The rear bearing of a servo motor fixes the shaft lengthwise, and an encoder disc close behind it tolerates no axial play. This part keeps the bearing seated in its bracket. Datum: the bracket's front face and the shaft axis.
- Bearing: outside 19 mm, standing 0.25 mm proud of the face, with a tolerance on that height. The outer ring's face runs inward to 14.8 mm diameter; shield and turning inner ring must stay free.
- Fixing: two M2.5 threads at x = ±12.5.
- Net forward thrust on the bearing: 33 N.
- Room: 36 mm diameter; 1.9 mm ahead of the face, 4.5 mm at the screws.
- It is fitted over the shaft before the bearing.
- Temperatures up to about 100 °C; 100,000 a year.

A rigid plate would either rattle or strain its screws as the bearing's height varies. A flat spring takes up the variation, and the 0.25 mm step already supplies its deflection, so no bend has to be formed.

The part is blanked from 0.8 mm hard 301 strip. A ring of 28 mm outside and 19.4 mm inside clears the bearing, with a 7 mm wide ear at each screw. Two tongues, 5 mm wide, reach inward to a gap of 16.6 mm. They overlap the outer ring by 1.2 mm and stop 0.9 mm short of its inner edge.

The tongues lie a quarter turn from the screws. The four arcs between then bend as the spring, which is far softer than a short tongue alone would be. The force is estimated at 100 N, three times the thrust, and is to be tested. Fillets of 2 mm at the ears and 0.4 mm at the tongues ease the stress in the corners.

The model, in CadQuery:

```python
"""Bearing retainer. A flat spring: screwed down on the bracket at its ears, it presses the outer ring with two tongues."""

import cadquery as cq

CLAMP_SPAN = 25
CLAMP_HOLE = 2.9
RETAINER_T, RETAINER_OD, RETAINER_ID, RETAINER_EAR, GRIP_W, GRIP_GAP = 0.8, 28, 19.4, 7, 5, 16.6

CLAMP_HOLES = [(CLAMP_SPAN / 2, 0), (-CLAMP_SPAN / 2, 0)]

# Disc with two ears
ears = cq.Workplane("XY").slot2D(CLAMP_SPAN + RETAINER_EAR, RETAINER_EAR).extrude(RETAINER_T)
retainer = (
    cq.Workplane("XY")
    .circle(RETAINER_OD / 2)
    .extrude(RETAINER_T)
    .union(ears)
    .edges("|Z")
    .filter(lambda e: abs(e.Center().x) < RETAINER_OD / 2 and abs(e.Center().y) > 1)
    .fillet(2)
)

# Bore with two tongues
bore = cq.Workplane("XY").circle(RETAINER_ID / 2).extrude(RETAINER_T)
tongues = (
    cq.Workplane("XY")
    .pushPoints([(0, RETAINER_ID / 2), (0, -RETAINER_ID / 2)])
    .rect(GRIP_W, RETAINER_ID - GRIP_GAP)
    .extrude(RETAINER_T)
)
retainer = (
    retainer.cut(bore)
    .union(tongues)
    .edges("|Z")
    .filter(lambda e: abs(abs(e.Center().x) - GRIP_W / 2) < 0.01 and abs(e.Center().y) < RETAINER_ID / 2)
    .fillet(0.4)
)

# Screw holes
holes = cq.Workplane("XY").pushPoints(CLAMP_HOLES).circle(CLAMP_HOLE / 2).extrude(RETAINER_T)
result = retainer.cut(holes)
```
